A small cast box covers the power leads on top of a motor and has to keep water out to IP67. Its joint to the flat top of the frame needs a seal, 20,000 a year.

Origin is the middle of four M3 screws at (±13.5, ±13.5) mm. The box's foot reaches from −22.75 to +20.25 in x and ±18.75 in y. Its underside has a cross-shaped seat of two 27 mm wide arms, 1.55 mm deep and open at the edges. The four corners left over stand on the bare frame; they earth the box and must stay free. The chamber inside is 34.5 × 31.5 mm, less a block at each screw that begins 8.7 mm from both centre lines and has its inner corner rounded by 4.8 mm.

The surface gets warm and oily.

The seal has to pass inside the screws, since the corners outside them must touch metal. I take the cross of the seat, trim it to the box's foot and cut out the chamber. What remains is a closed loop at least about 3 mm wide, also where it rounds the screw columns.

The arms are 26.2 mm wide, 0.4 less than the seat on each side, so that the squeezed rubber can spread without creeping under the earthing corners. Each inner corner of the cross comes close to a screw, so a 3.4 mm hole takes a bite out of it there.

NBR resists the oil. At 2 mm thick in a 1.55 mm seat it is squeezed by 22%, and the metal corners stop it from being crushed. The part is flat, so a steel-rule die cuts it from sheet.

CAD program (CadQuery, mm):

```python
"""Box gasket."""

import cadquery as cq

CLEARANCE = {2.5: 2.7, 3: 3.4, 4: 4.5, 5: 5.5, 6: 6.6}
GASKET_T = 2
GASKET_PLAY = 0.4
POWER_SHELL = (35, 27, 28.6, 25.4, 26.5, 18.5)  # connector on top of the box; the second value is the pitch of the four M3 screws, which hold both
BOX_L, BOX_W, BOX_WALL, BOX_COLUMN = 40.5, 37.5, 3, 4.8
LEDGE = 2.5


def box_room():
    between = POWER_SHELL[1] - 2 * BOX_COLUMN  # free width between two columns
    along = (
        cq.Workplane("XY")
        .rect(BOX_L - 2 * BOX_WALL, between)
        .extrude(GASKET_T)
        .edges("|Z")
        .fillet(1.8)
    )
    across = (
        cq.Workplane("XY")
        .rect(between, BOX_W - 2 * BOX_WALL)
        .extrude(GASKET_T)
        .edges("|Z")
        .fillet(1.8)
    )
    reach = between / 2 + 0.1
    column_corners = cq.selectors.BoxSelector((-reach, -reach, 0.1), (reach, reach, GASKET_T - 0.1))
    return along.union(across).edges(column_corners).fillet(BOX_COLUMN)


def box_seat(play=0):
    """The gasket's cross-shaped seat; the four corners that it leaves stand on the bare frame, and earth the box."""
    width = POWER_SHELL[1] - 2 * play
    along = cq.Workplane("XY").center(-LEDGE / 2, 0).rect(BOX_L + LEDGE, width).extrude(GASKET_T)
    across = cq.Workplane("XY").rect(width, BOX_W).extrude(GASKET_T)
    return along.union(across)


screws = (
    cq.Workplane("XY")
    .rarray(POWER_SHELL[1], POWER_SHELL[1], 2, 2)
    .circle(CLEARANCE[3] / 2)
    .extrude(GASKET_T)
)

result = box_seat(GASKET_PLAY).cut(box_room()).cut(screws)
```
